- Separates the two stages of a rotary vane vacuum pump, holds the middle shaft bush and leads gas from stage one to stage two.
- Datum, mm: u across and v up from the shaft.
- Both neighbours are grey iron stators with 128 bores centred at v −9. Stage one delivers at (−52, 60); stage two takes in at (52, 60). Both ports are 16 across.
- Bush: 32 outside, 20 long, 0.5 from the stage-two face, fed with oil at its middle. Load about 700 N.
- Oil arrives from stage two at (−10, 64).
- M10 tie rods: (±72, 32), (±59, −68). Dowels, 8 mm: (−72, 72), (74, 15); they slide in here and set a 0.05 gap between rotor and bore.
- A 2 mm O-ring seals the stage-two joint.
- A sheet tunnel lies on top at v 84, out to u ±82.
- Oil to 80 °C.
- 1,000 a year.

Gas leaves stage one on the left and must enter stage two on the right. A 16 mm hole from each face meets a 14.5 mm cross hole, drilled from the side and closed with an M16 plug. Straight drills reach all of it, so the casting needs no core for the passage.

The thickness follows from the ducts. Beside the cross hole runs a 6.8 mm oil duct, drilled from the top to the middle of the bush. Counted from the stage-one face: 4.75 mm of wall, 14.5 of gas hole, 2.85 of wall, 6.8 of oil duct and 7.1 of wall make 36 mm.

The material is grey iron, sand cast, with ground faces. Aluminium at 80 °C would carry a dowel 102 mm from the shaft about 0.07 mm further out than the iron stators do, more than the whole 0.05 mm gap.

The dowel holes are reamed right through, so both faces share them, and lie within a zone of 0.026 mm from the bush seat. The O-ring groove is 1.5 mm deep and squeezes the cord by 25%.

CAD program (FreeCAD, mm):

```python
"""Interstage plate."""

import FreeCAD as App
import Part
from FreeCAD import Vector
from math import asin, atan2, cos, hypot, pi, radians, sin, sqrt, tan

BORE = 128
OFFSET = 9
MIDDLE_T = 36
DECK = 84
STATOR_R = 76
EAR_R = 13
DRAFT = 1.2
BUSH_D = 32
BUSH_L = 20
TIES = [(72, 32), (-72, 32), (59, -68), (-59, -68)]
DOWELS = [(-72, 72), (74, 15)]
DOWEL_SLIP = 8.02  # a dowel is driven into one piece and slides in the others, 8 F7
STACK_GROOVE = 3
STACK_DEPTH = 1.5
SUCTION = (52, 60)
TRANSFER = (-52, 60)
TRANSFER_D = 16
OIL_U = -10
GALLERY_V = 64
CROSS_Z = 12
BUSH_MID = BUSH_L / 2 + 0.5
POINT = tan(radians(20))  # slope of a drill's point
WAYS = {"-X": Vector(-1, 0, 0), "-Y": Vector(0, -1, 0), "+Z": Vector(0, 0, 1), "-Z": Vector(0, 0, -1)}


def at(points, z):
    return [(u, v, z) for u, v in points]


def drill(shape, places, way, d, depth, how="drill", pitch=0, thread=0):
    """how: drill, ream, flat (a milled recess) or bore (a fit); a pitch means tapped."""
    core = d if how == "ream" else round(d - pitch + 0.01, 1)
    axis = WAYS[way]
    for place in places:
        p = Vector(*place)
        shape = shape.cut(Part.makeCylinder(core / 2, depth, p, axis))
        if pitch:
            shape = shape.cut(Part.makeCylinder(d / 2, thread, p, axis))
        if how == "drill":
            shape = shape.cut(Part.makeCone(core / 2, 0, core / 2 * POINT, p + axis * depth, axis))
    return shape


def chain(arcs, grow, z):
    """Edges of arcs joined by tangent lines, anticlockwise round the profile.

    Each arc is a centre, a radius, and its first and last angle; a hollow one runs clockwise.
    """
    edges, last = [], None
    for (x, y), r, a, b in arcs:
        r += grow if b > a else -grow
        p, q, s = [Vector(x + r * cos(t), y + r * sin(t), z) for t in (a, (a + b) / 2, b)]
        if last and last.distanceToPoint(p) > 1e-5:
            edges.append(Part.LineSegment(last, p).toShape())
        edges.append(Part.Arc(p, q, s).toShape())
        last = s
    return edges


def stack_outline(grow, z):
    low, r = -22, 4
    reach = STATOR_R + r
    centre = (0, -OFFSET)

    def blend(a):
        return (reach * cos(a), reach * sin(a) - OFFSET)

    side = asin((-OFFSET - low + r) / reach)
    neck = asin((EAR_R + r) / reach)
    arcs = [((-DECK + r, low + r), r, -pi, -pi / 2),
            (blend(-pi + side), r, pi / 2, side)]
    start = -pi + side
    for ear in reversed(TIES[2:]):
        a = atan2(ear[1] + OFFSET, ear[0])
        arcs += [(centre, STATOR_R, start, a - neck),
                 (blend(a - neck), r, a - pi - neck, a - 3 * pi / 2),
                 (ear, EAR_R, a - pi / 2, a + pi / 2),
                 (blend(a + neck), r, a - pi / 2, a - pi + neck)]
        start = a + neck
    arcs += [(centre, STATOR_R, start, -side),
             (blend(-side), r, pi - side, pi / 2),
             ((DECK - r, low + r), r, -pi / 2, 0)]
    u, top = DECK + grow, DECK + 4
    edges = chain(arcs, grow, z)
    edges += Part.makePolygon([Vector(u, low + r, z), Vector(u, top, z),
                               Vector(-u, top, z), Vector(-u, low + r, z)]).Edges
    return Part.Wire(edges)


def slab(length, top):
    """A casting that is parted at half its length; top: the height to which it is milled."""
    draft = length / 2 * tan(radians(DRAFT))
    casting = Part.makeLoft([stack_outline(-draft, 0), stack_outline(0, length / 2),
                             stack_outline(-draft, length)], True, True)
    return casting.cut(Part.makeBox(2 * DECK + 20, 20, length + 2, Vector(-DECK - 10, top, -1)))


def stack_ring(grow, z):
    """The O-ring's line in a joint: round the bore and both ports, inside the tie rods and dowels."""
    ring_r, r = BORE / 2 + 5, 19
    low, top = 20, DECK - 4.5

    def flank(u_low, u_top):
        """Slope of a flank, centres of its hollow and its corner, and the hollow's angle about the bore."""
        a = atan2(top - low, u_top - u_low)
        out = r + u_low * sin(a) - (low + OFFSET) * cos(a)
        along = sqrt((ring_r + r) ** 2 - out ** 2)
        x = out * sin(a) + along * cos(a)
        y = -out * cos(a) + along * sin(a)
        corner = u_low + (top - r - low) / tan(a) - r / sin(a)
        return a, (x, y - OFFSET), (corner, top - r), atan2(y, x)

    a, hollow, corner, turn = flank(56, 82)
    b, hollow_2, corner_2, turn_2 = flank(58, 68)
    arcs = [(hollow, r, pi + turn, a + pi / 2),
            (corner, r, a - pi / 2, pi / 2),
            ((-corner_2[0], corner_2[1]), r, pi / 2, 3 * pi / 2 - b),
            ((-hollow_2[0], hollow_2[1]), r, pi / 2 - b, -turn_2),
            ((0, -OFFSET), ring_r, pi - turn_2, 2 * pi + turn)]
    return Part.Wire(chain(arcs, grow, z))


def stack_groove(z):
    down = Vector(0, 0, -STACK_DEPTH)
    outer = Part.Face(stack_ring(STACK_GROOVE / 2, z)).extrude(down)
    inner = Part.Face(stack_ring(-STACK_GROOVE / 2, z)).extrude(down)
    return outer.cut(inner)


MIDDLE_DUCT, CROSS = [(OIL_U, DECK, MIDDLE_T - BUSH_MID)], [(DECK, SUCTION[1], CROSS_Z)]
MIDDLE_HOLES = [
    # tie rods
    (at(TIES, 0), "+Z", 11, MIDDLE_T + 1),
    # dowels, reamed right through, so that both faces share them
    (at(DOWELS, 0), "+Z", DOWEL_SLIP, MIDDLE_T + 2, "ream"),
    # bush seat
    ([(0, 0, 0)], "+Z", BUSH_D, MIDDLE_T + 1, "bore"),
    # transfer in
    (at([TRANSFER], 0), "+Z", TRANSFER_D, CROSS_Z + 7),
    # transfer out
    (at([SUCTION], MIDDLE_T), "-Z", TRANSFER_D, MIDDLE_T - CROSS_Z + 2),
    # oil gallery
    ([(OIL_U, GALLERY_V, MIDDLE_T)], "-Z", 5, BUSH_MID),
    # plug seat
    (CROSS, "-X", 22, 2, "flat"),
    # transfer duct
    (CROSS, "-X", 16, DECK - TRANSFER[0], "drill", 1.5, 16),
    # oil duct
    (MIDDLE_DUCT, "-Y", 8, DECK - 11, "drill", 1.25, 10),
]

piece = slab(MIDDLE_T, DECK)
piece = piece.cut(stack_groove(MIDDLE_T))
for hole in MIDDLE_HOLES:
    piece = drill(piece, *hole)

result = piece.removeSplitter()
Part.show(result)
```
